- The seat of an exchangeable wash head: it locates the head, joins four liquid and vacuum lines to it and reads its type.
- Datum: the head's seating face z 0, middle x 0; y rearward from the line 12 mm in front of the lift column.
- Head: holes for 5 mm pins at x ±73, y 13; ports at x ±24, y 7.5 and x ±33, y 18; type magnets over x -48, 41 and 55, y 23.
- Port tubes: 9.56 body, pressed in; 10.7 cup on top. The floor for the 2 mm seal lies at z -1.6, and the cup reaches 1.5 below it.
- Sensors: magnetic, 5 x 25 barrels, leads downward.
- Column: 32 wide, y 12 to 29, M4 threads at x ±12, z -5 and -19, dowel 3 at x -12, z -12.
- Clamping force 225 N.
- Room: x -93 to 86, y -6 to 32.
- 400 a year; buffer drips on it.

Pins, ports and column seat must agree with one another, so all are milled in one bar of 6061-T6, which is then anodised against the buffer.

The bar is 166 x 29 x 24, with corners of 10 radius. A groove 32.04 wide in its back fits the column with 0.04 of play. In front of it 12 mm of metal remains for four M4 screws, with heads sunk 4.2, and a dowel. Half the clamping force at a port 33 out bends that web by 112 x 33/(12 x 24²/6) = 3 MPa before the holes are taken off.

Each port is a 9.5 bore with a recess 10.8 across and 3.1 deep for the tube's cup. The pin holes are 4.98, a press fit.

The sensor holes are 5.1 across and 20 deep from below. They leave 4 mm of aluminium on top, which keeps liquid out and lets the magnet's field through. Set screws from the front hold the sensors.

The model, in FreeCAD:

```python
"""Crossbar."""

import FreeCAD as App
import Part
from FreeCAD import Vector

UP = Vector(0, 0, 1)
DOWN = Vector(0, 0, -1)
FRONT = Vector(0, -1, 0)


def grid(dx, dy):
    """The corners of a rectangle about the origin."""
    return [(sx * dx / 2, sy * dy / 2) for sx in (-1, 1) for sy in (-1, 1)]


CLEAR = {3: 3.4, 4: 4.5, 5: 5.5}
LEAD_IN = 0.4
HEAD_SINK = 4.2
DOWEL_GRIP = 0.02
SEAT_PLAY = 0.04
BAY_CENTRE = 362
BAR_L, BAR_Y0, BAR_Y1, BAR_Z0, BAR_Z1, BAR_R = 166, 314, 343, 122, 146, 10
BAR_W, BAR_H = BAR_Y1 - BAR_Y0, BAR_Z1 - BAR_Z0
BAR_SCREWS = (24, 14)
PIN_SPAN = 146
PIN_Y = 327
PIN_D = 5
LIQUID_PORT, SUCTION_PORT = (24, 321.5), (33, 332)  # from the centre, y
SEAL_SINK = 1.6
CUP_D = 10.7
CUP_FLOOR = 1.5
TUBE_BORE = 9.5
ID_XS = (-48, 41, 55)
ID_Y = 337
ID_Z = 128
ID_D = 5
ID_DEPTH = 20
COLUMN_W = 32
COLUMN_Y0 = 326
BAR_PORTS = [(BAY_CENTRE + side * dx, y) for dx, y in (LIQUID_PORT, SUCTION_PORT) for side in (-1, 1)]  # feed, return, suction twice


def bore(place, way, d, depth, lead=0):
    """A round hole down from the face, with a lead-in if it takes a fit."""
    tools = [Part.makeCylinder(d / 2, depth, place, -way)]
    if lead:
        tools.append(Part.makeCone(d / 2 + lead, d / 2, lead, place, -way))
    return tools


def span(x0, x1, y0, y1, z0, z1):
    """A box between limits."""
    return Part.makeBox(x1 - x0, y1 - y0, z1 - z0, Vector(x0, y0, z0))


BAR_AT = Vector(BAY_CENTRE, BAR_Y0, BAR_Z1)
BAR_SCREW_PLACES = [Vector(BAY_CENTRE + x, BAR_Y0, BAR_Z1 - BAR_H / 2 + z) for x, z in grid(*BAR_SCREWS)]
BAR_DOWEL = Vector(BAY_CENTRE - BAR_SCREWS[0] / 2, BAR_Y0, BAR_Z1 - BAR_H / 2)

seat = COLUMN_Y0 - BAR_Y0
bar = span(-BAR_L / 2, BAR_L / 2, 0, BAR_W, -BAR_H, 0)
bar = bar.makeFillet(BAR_R, [e for e in bar.Edges if e.BoundBox.ZLength > BAR_H / 2])
bar = bar.cut(span(-(COLUMN_W + SEAT_PLAY) / 2, (COLUMN_W + SEAT_PLAY) / 2, seat, BAR_W, -BAR_H, 0))

holes = []
for x, y in BAR_PORTS:
    place = Vector(x, y, BAR_Z1)
    holes += bore(place, UP, TUBE_BORE, BAR_H)
    holes += bore(place, UP, CUP_D + 0.1, SEAL_SINK + CUP_FLOOR, 0.2)
for side in (-1, 1):
    holes += bore(Vector(BAY_CENTRE + side * PIN_SPAN / 2, PIN_Y, BAR_Z1), UP, PIN_D - DOWEL_GRIP, BAR_H, LEAD_IN)
for place in BAR_SCREW_PLACES:
    holes += bore(place, FRONT, CLEAR[4], seat)
    holes += bore(place, FRONT, 7.6, HEAD_SINK)
holes += bore(BAR_DOWEL, FRONT, 3 + DOWEL_GRIP, seat, LEAD_IN)
for x in ID_XS:  # head sensors
    holes += bore(Vector(BAY_CENTRE + x, ID_Y, BAR_Z0), DOWN, ID_D + 0.1, ID_DEPTH, LEAD_IN)
for x in ID_XS:  # their set screws
    place = Vector(BAY_CENTRE + x, BAR_Y0, ID_Z)
    holes += bore(place, FRONT, 3, ID_Y - BAR_Y0)
    holes += bore(place, FRONT, 3.3, 12)

for hole in holes:
    bar = bar.cut(hole.translated(-BAR_AT))

result = bar.removeSplitter()
Part.show(result)
```
